- Turns a lead screw's rotation into the stroke of a small push rod: 60 N in push and pull, 23.5 N mm of torque, about 1,100 rpm, greased.
- Datum: the nut's rear face, z = 0.
- Screw: stainless steel, 6-32 UNC (3.505 x 0.794 mm). At full reach its full thread ends at z = 5.95; when the rod is in, it passes right through.
- A plastic slider surrounds the nut from z = 0 to 3. It keeps the nut from turning and must not come off in push or pull. It is moulded in place, and its mould has to seal on the nut.
- Rod: aluminium tube starting at z = 3, with a bore of 6.5 mm, 7.5 deep. It must stay on under the full 60 N.
- One in each actuator, 100,000 a year.

Against a stainless screw I choose brass: C360 runs well on steel and is quick to turn and tap from bar.

The thread is 5.5 mm long, so it is still fully engaged at the far end, where the screw's thread stops at 5.95. With the countersink off, 5 / 0.794 = 6.3 turns carry the load. At about 4 mm² a turn, 60 N gives 2.4 MPa. Beyond the thread the bore opens to 4 mm and clears the screw.

The outside has two jobs. A head 7.5 mm across and 1.4 long is knurled and lies inside the slider; the knurl takes the torque, and the step keeps the slider from being pushed off backwards. From there on the shank is plain, 6.53 mm, so the slider's mould can shut off on it. The same shank then takes the rod with 0.03 mm of press over 6.5 mm. A taper on the last 0.5 mm starts the rod straight.

The part in FreeCAD (millimetres):

```python
"""Drive nut. The knurled head lies in the slider; the mould shuts on the plain shank, which then takes the rod."""

import FreeCAD as App
import Part
from FreeCAD import Vector

LEAD_IN = 0.2
ROD_SEAT = 6.5
ROD_PRESS = 0.03
THREAD_D = 3.505
NUT_L, NUT_TAP, NUT_BORE, NUT_HEAD, NUT_HEAD_D, NUT_SINK = 10, 5.5, 4, 1.4, 7.5, 0.5


def turned(*outline):
    """A solid of revolution about z from (diameter, z) corners."""
    points = [Vector(d / 2, 0, z) for d, z in outline]
    profile = Part.Face(Part.makePolygon(points + points[:1]))
    return profile.revolve(Vector(0, 0, 0), Vector(0, 0, 1), 360)


shank = ROD_SEAT + ROD_PRESS

result = turned(
    (THREAD_D, NUT_SINK), (THREAD_D + 2 * NUT_SINK, 0), (NUT_HEAD_D, 0), (NUT_HEAD_D, NUT_HEAD), (shank, NUT_HEAD),
    (shank, NUT_L - NUT_SINK), (shank - 2 * LEAD_IN, NUT_L), (NUT_BORE, NUT_L), (NUT_BORE, NUT_TAP), (THREAD_D, NUT_TAP))
Part.show(result)
```
